Between a robot's forearm reducer and its wrist casting sits a connecting piece that turns with both. Measure from the reducer's output face, which is 100 mm across, stands 4 mm proud of the reducer's case and has eight M6 threads on an 80 mm circle. The wrist's face lies 45 mm ahead and has a 98 mm register, 3 mm deep. Its twelve M5 screws come from the front on a 112 mm circle, in four groups of three, 12° apart; the groups are centred 34° either side of the line square to the tilt axis. A 23 mm shaft runs through the middle, and a 68 mm bush flange stands 2 mm back from the wrist's face. A fixed gauge pin, 8 mm ahead of the reducer's face and 65 mm from the axis, must find the zero position, where it stands in line with the tilt axis. Peak torque is 200 Nm, and the 157 N load hangs up to 501 mm ahead. Each of the 1,500 robots a year has one, exposed to coolant mist.

Everything here is concentric, so the piece is turned from 6061-T6 in the form of a cup, then drilled.

- Its 10 mm floor bolts to the reducer through eight 6.6 mm holes. A rim 2 mm deep fits over the 100 mm output and centres it.
- The 92 mm bore gives the M6 heads, their driver and the bush flange room. A 32 mm hole passes the shaft with 4.5 mm to spare all round.
- At the front a 97.9 mm spigot, 2.5 mm long, enters the wrist's register without touching its floor.

The outside is 127 mm, which makes the wall 17.5 mm thick. The M5 threads, 16 mm deep, keep at least 5 mm of metal outside them. At peak torque each M5 screw's share is 200 / 0.056 / 12 = about 300 N, and each M6 screw's is 200 / 0.040 / 8 = 625 N. Clamping friction carries both: an M6 tightened to 9 kN holds 9,000 x 0.12 = about 1,080 N. The hanging load's 157 x 0.501 = 79 Nm adds at most 2 x 79 / 8 / 0.040 = about 490 N of pull to an M6, far below its 9 kN.

A V-notch in the outside, 8 mm ahead of the reducer's face and in line with the tilt axis, lies 1.5 mm under the resting gauge pin.

CAD program (CadQuery, mm):

```python
"""Wrist collar. Z is its axis and points ahead: the reducer's output face lies on z = -170, and the wrist's face on z = -125. The tilt axis runs along X."""

import math
import cadquery as cq


def polar(radius, angle):
    return radius * math.cos(math.radians(angle)), radius * math.sin(math.radians(angle))


def ring(radius, count, start=0):
    return [polar(radius, start + 360 * k / count) for k in range(count)]


def play(d):
    """Clearance of a pilot in a milled bore. It comes off a made pilot, and goes on the bore for a bought one."""
    return 0.1 if d > 80 else 0.06


def pilot_radius(bore):
    return (bore - play(bore)) / 2


A4_OUTPUT = 100
A4_FACE, BODY_REAR = -170, -125
A4_GAUGE_AT = -162
COLLAR_RADIUS, COLLAR_SPIGOT, COLLAR_BORE = 63.5, 98, 92
BODY_SCREW_ANGLE, BODY_SCREW_STEP = 34, 12
BODY_SCREWS = [polar(56, side + way * BODY_SCREW_ANGLE + k * BODY_SCREW_STEP) for side in (90, 270) for way in (-1, 1) for k in (-1, 0, 1)]

# turned outline of (radius, z), with a lead-in chamfer on every square outside corner
edge = 0.4
output, spigot, bore = A4_OUTPUT / 2, pilot_radius(COLLAR_SPIGOT), COLLAR_BORE / 2
bottom, top, floor = A4_FACE - 2, BODY_REAR + 2.5, A4_FACE + 10
COLLAR_PROFILE = [
    (16, A4_FACE + edge), (16 + edge, A4_FACE),
    (output, A4_FACE),
    (output, bottom + edge), (output + edge, bottom),
    (COLLAR_RADIUS - edge, bottom), (COLLAR_RADIUS, bottom + edge),
    (COLLAR_RADIUS, BODY_REAR - edge), (COLLAR_RADIUS - edge, BODY_REAR),
    (spigot, BODY_REAR),
    (spigot, top - edge), (spigot - edge, top),
    (bore + edge, top), (bore, top - edge),
    (bore, floor),
    (16 + edge, floor), (16, floor - edge),
]
collar = cq.Workplane("XZ").polyline(COLLAR_PROFILE).close().revolve(360, (0, 0), (0, 1))

# reducer screws
output_holes = (
    cq.Workplane("XY", origin=(0, 0, A4_FACE))
    .pushPoints(ring(40, 8, 180 / 8))
    .circle(6.6 / 2)
    .extrude(10)
)

# body screws: M5, 16 deep, with the tap drill running on below the thread
pilot, pilot_depth = (5 - 0.8) / 2, 16 + 3 * 0.8
tap = (
    cq.Workplane("XZ")
    .polyline([
        (0, 0), (2.5, 0), (2.5, -16), (pilot, -16), (pilot, -pilot_depth),
        (0, -pilot_depth - pilot * math.tan(math.radians(20))),
    ])
    .close()
    .revolve(360, (0, 0), (0, 1))
    .val()
)
body_taps = (
    cq.Workplane("XY", origin=(0, 0, BODY_REAR))
    .pushPoints(BODY_SCREWS)
    .eachpoint(lambda loc: tap.moved(loc))
)

# 90 degree mastering notch. The wrist stands at its zero position when the gauge pin is deepest in it.
length, depth, stock = 8, 2, 1
reach = depth + stock
notch = (
    cq.Workplane("XY", origin=(-COLLAR_RADIUS, 0, A4_GAUGE_AT))
    .polyline([(depth, 0), (-stock, reach), (-stock, -reach)])
    .close()
    .extrude(length / 2, both=True)
)
for way in (1, -1):
    notch = notch.union(
        cq.Workplane("XY", origin=(-COLLAR_RADIUS, 0, A4_GAUGE_AT + way * length / 2))
        .polyline([(depth, 0), (-stock, reach), (-stock, 0)])
        .close()
        .revolve(180, (0, 0), (way, 0))
    )

result = collar.cut(output_holes).cut(body_taps).cut(notch)
```
